Joins a stock wheel to the driven shaft of an outdoor robot. Datum: the shaft's shoulder spacer, 25 mm in diameter, against which the hub is clamped; distances run outboard.

1. Shaft: 20 mm, ending at 40 mm, with a 6 x 6 x 28 key from 4 to 32 mm and an M8 thread in its end. A 32 mm washer clamps the hub.
2. Rim: mounting face at 36 mm, sheet 3.5 mm thick, centre hole 40 mm, four 9 mm holes for M8 on a 90 mm circle. The rim's inside is 149 mm across.
3. A fixed bearing housing ends 4 mm inboard of the datum.
4. Site staff change wheels from outside with one spanner, leaving the hub in place.
5. Torque 19 N m. The wheel carries 172 N, and 120 N sideways at 160 mm radius.
6. Quantity: 40 a year.

Rim face, pilot and bore must run true to each other, so they are turned in one chucking from 6061-T6 bar. The key presses with 19 / 0.010 = 1.9 kN. On about 22 x 2.5 mm of keyway flank that is 35 MPa, which aluminium carries without a steel insert.

A 38 mm boss holds the key, and a flange of 108 x 8 mm backs the rim round its bolt circle. The pilot is 39.8 mm, for an easy fit in the rim, and 5 mm high. It stands 1.5 mm proud of the rim's sheet, and ends at 41 mm, 1 mm beyond the shaft. So the washer clamps the hub and not the shaft's end or the rim, and the wheel comes off over it.

For one-spanner changes, serrated studs are pressed into four 9 mm holes, reamed H7 so that they don't turn under the nuts. The keyway is broached right through.

CAD program (FreeCAD, mm):

```python
"""Wheel hub."""

from math import cos, radians, sin
import FreeCAD as App
import Part
from FreeCAD import Vector

CLEAR = {3: 3.4, 4: 4.5, 5: 5.5, 6: 6.6, 8: 9}   # clearance holes
HOUSING_END = 450
BEARING_BORE = 20
HUB_X, HUB_D, HUB_FLANGE_D, HUB_FLANGE_T = HOUSING_END + 4, 38, 108, 8
HUB_KEY = 6
RIM_X = 490
RIM_PILOT_D = 40
RIM_PILOT_H = 5
RIM_PCD = 90
HUB_END = RIM_X + RIM_PILOT_H


def half_section(*corners):
    """Half the section of a round piece from its corners (radius, z); a third number is a chamfer."""
    points = []
    for before, corner, after in zip(corners[-1:] + corners, corners, corners[1:] + corners[:1]):
        here = Vector(corner[0], 0, corner[1])
        if corner[2:]:
            for other in (before, after):
                along = Vector(other[0], 0, other[1]) - here
                along.normalize()
                points.append(here + along * corner[2])
        else:
            points.append(here)
    return Part.Face(Part.makePolygon(points + points[:1]))


def circle(diameter, count, start=0, at=(0, 0)):
    return [(at[0] + diameter / 2 * cos(a), at[1] + diameter / 2 * sin(a)) for a in (radians(start + 360 * k / count) for k in range(count))]


RIM_HOLES = circle(RIM_PCD, 4, 45)
HUB_KEYWAY_TO = 12.8

face, length, pilot = RIM_X - HUB_X, HUB_END - HUB_X, (RIM_PILOT_D - 0.2) / 2
section = half_section((BEARING_BORE / 2, 0, 0.5), (HUB_D / 2, 0, 0.5), (HUB_D / 2, face - HUB_FLANGE_T), (HUB_FLANGE_D / 2, face - HUB_FLANGE_T, 0.5),
                       (HUB_FLANGE_D / 2, face, 0.5), (pilot, face), (pilot, length, 1), (BEARING_BORE / 2, length))
hub = section.revolve(Vector(0, 0, 0), Vector(0, 0, 1), 360)
hub = hub.cut(Part.makeBox(HUB_KEYWAY_TO, HUB_KEY, length, Vector(0, -HUB_KEY / 2, 0)))
for x, y in RIM_HOLES:
    hub = hub.cut(Part.makeCylinder(CLEAR[8] / 2, length, Vector(x, y, 0)))   # H7: the studs' serrations bite in it, and hold against the lock nuts

result = hub
Part.show(result)
```
